Design the cap that a finger presses to switch on a toy drone. It works a small switch deep under the roof.

Put the origin at the top of the switch's plunger, z up. The plunger is 3.5 mm in diameter, travels 0.25 mm and needs 1.6 N. The switch's body, 6 x 6 mm, has its top at z -6.0 and must take a hard push in place of the plunger.

The roof has a slot with round ends, 10.8 mm across the craft and 6.0 mm along it. Around the slot its outer surface is at about z 6.7 and slopes down to the rear by about 8°; its underside beside the slot's ends is near z 5. The cap should follow the slope, stand slightly proud, and never fall out when the drone is upside down. It is put in place before the roof goes on. Quantity: 200,000 a year.

The cap must guide itself on the plunger, because the roof's slot is too loose to do it. So below the crown there is a sleeve, bored 3.7 mm for the 3.5 mm plunger and 5.5 mm long.

The sleeve ends 0.5 mm above the switch's body, but the plunger stops after 0.25 mm. On the bare plunger the sleeve therefore stays 0.25 mm short of the body, and a hard push goes into the plunger. So the 3.7 mm bore runs on past the plunger to z 1.0, and a self-adhesive silicone disc 3.5 mm in diameter and 1.0 mm thick, 70 Shore A, is stuck to the bore's end. It nearly fills the bore, so it stays centred on the ring of 5.2 mm² that backs it, and it can bulge into the hollow within that ring. At a modulus of about 5.5 MPa its stiffness is 5.5 x 5.2 / 1.0 = 29 N/mm. At the switch's 1.6 N the disc gives about 0.06 mm, so the switch still works first; a harder push squeezes it by 0.25 mm, and the sleeve lands with roughly 7 N on the plunger, or up to about 15 N as the hemmed-in rubber stiffens.

The crown is 10.4 x 5.6 mm, 0.2 mm clear of the slot all round. Its top is at z 7.0, about 0.3 mm proud, and is sloped like the roof, with 0.6 mm rounded edges.

Two ears, 13 mm across in all and 1 mm thick, lie under the roof beside the slot. They are longer than the slot, so the cap stays in when the craft is turned over.

It is moulded in ABS. A 2.4 mm hollow above the plunger leaves 1.1 mm under the top, to limit sinking, while the disc still bears on the ring around it. This helps only the middle: left solid, the crown's ends are 3.7 mm thick and sink. So each end has a pocket from below, 2.4 mm long along the craft and from 3.0 to 4.0 mm off the middle, which leaves 1.1 mm under the top there too. The thickest spots left, between the hollow and the pockets, are about 2.5 mm.

The model, in CadQuery, of the cap without its disc, which is bought:

```python
"""Power button. Its origin is the top of the switch's plunger, on which it rests by a silicone disc. Two ears under the canopy
keep it in, and its sleeve meets the switch's body after twice the travel, as the disc yields."""

import math
import cadquery as cq

DRAFT = 1
CABIN = [
    (-46, 47.0, 46.7, 45.9, 44.8, 43.6, 42),
    (-38, 50.9, 50.6, 49.7, 48.4, 46.9, 44.6),
    (-30, 52.5, 52.3, 51.6, 50.4, 48.9, 46.4),
    (-21, 52.9, 52.6, 51.7, 50.3, 48.4, 45.4),
    (-10, 51.7, 51.3, 50.3, 48.4, 46.2, 43.2),
    (5, 49.2, 48.9, 47.9, 45.8, 43.6, 40.6),
    (20, 46.5, 46.3, 45.5, 43.7, 41.6, 38.6),
    (31, 44.2, 44.0, 43.4, 41.9, 39.9, 37.1),
    (39, 40.0, 39.8, 39.2, 38.2, 36.8, 34.6),
]
BUTTON_Y, BUTTON = -11, (10.4, 5.6)
BUTTON_BORE, BUTTON_GRIP, BUTTON_EARS, BUTTON_EARS_Z = 3.7, 5.5, (13, 2.6), 3.3
DISC_T = 1  # silicone disc, 3.5 in diameter, between the plunger and the bore's end
POCKET, POCKET_X = (1, 2.4), 3.5  # cores each end of the crown from below, beside the sleeve
FLIGHT_BOARD = (28, 46, 0.8)
FLIGHT_Z = 34.6
SWITCH_H = 9.5
PLUNGER_D = 3.5


def tan(degrees):
    return math.tan(math.radians(degrees))


def peg(z0, z1, d, draft=DRAFT, tip=None):
    """A round boss or hole of diameter d at z0, drawn to z1."""
    tip = d - 2 * abs(z1 - z0) * tan(draft) if tip is None else tip
    cone = cq.Solid.makeCone(d / 2, tip / 2, abs(z1 - z0), cq.Vector(0, 0, z0), cq.Vector(0, 0, z1 - z0))
    return cq.Workplane(obj=cone)


def mouth(z, d, way, size=0.3):
    """The lead-in of a bore that is entered at z and runs along way."""
    return peg(z, z + way * (size + 0.1), d + 2 * size, tip=d - 0.2)


def between(rows, at):
    """The row at a place between the given ones, on curves that pass through them and never overshoot."""
    k = max(0, min(sum(r[0] <= at for r in rows) - 1, len(rows) - 2))
    rate = lambda i: [(b - a) / (rows[i + 1][0] - rows[i][0]) for a, b in zip(rows[i], rows[i + 1])]
    slope = lambda i: [2 * p * q / (p + q) if p * q > 0 else 0 for p, q in zip(rate(max(i - 1, 0)), rate(min(i, len(rows) - 2)))]
    h = rows[k + 1][0] - rows[k][0]
    t = (at - rows[k][0]) / h
    return [at, *((1 + 2 * t) * (1 - t) ** 2 * a + t * (1 - t) ** 2 * h * p + t * t * (3 - 2 * t) * b + t * t * (t - 1) * h * q
                  for a, b, p, q in list(zip(rows[k], rows[k + 1], slope(k), slope(k + 1)))[1:])]


def button_crown(depth):
    """All that lies a depth under the button's top, which slopes as the cabin does."""
    top = between(CABIN, BUTTON_Y)[1] + 0.1 - FLIGHT_Z - FLIGHT_BOARD[2] - SWITCH_H
    slope = math.degrees(math.atan((between(CABIN, BUTTON_Y + 2)[1] - between(CABIN, BUTTON_Y - 2)[1]) / 4))
    return (
        cq.Workplane("XY")
        .box(20, 20, 20)
        .translate((0, 0, -10))
        .rotate((0, 0, 0), (1, 0, 0), slope)
        .translate((0, 0, top - depth))
    )


low, ears = -BUTTON_GRIP, BUTTON_EARS_Z

crown = (
    cq.Workplane("XY", origin=(0, 0, ears))
    .slot2D(*BUTTON)
    .extrude(10 - ears, taper=DRAFT)
    .intersect(button_crown(0))
    .faces(">Z")
    .edges()
    .fillet(0.6)
)
ear_bar = (
    cq.Workplane("XY", origin=(0, 0, ears))
    .placeSketch(cq.Sketch().rect(*BUTTON_EARS).vertices().fillet(0.5))
    .extrude(1, taper=DRAFT)
)
pockets = (
    cq.Workplane("XY", origin=(0, 0, ears))
    .pushPoints([(-POCKET_X, 0), (POCKET_X, 0)])
    .rect(*POCKET)
    .extrude(10 - ears, taper=DRAFT)
    .intersect(button_crown(1.1))
)

result = (
    crown
    .union(ear_bar)
    .union(peg(low, ears, BUTTON_BORE + 2, -0.5))
    .cut(peg(DISC_T, low, BUTTON_BORE, -0.5))
    .cut(mouth(low, BUTTON_BORE + 0.1, 1, 0.2))
    .cut(peg(0, 10, PLUNGER_D - 1.1).intersect(button_crown(1.1)))
    .cut(pockets)
)
```
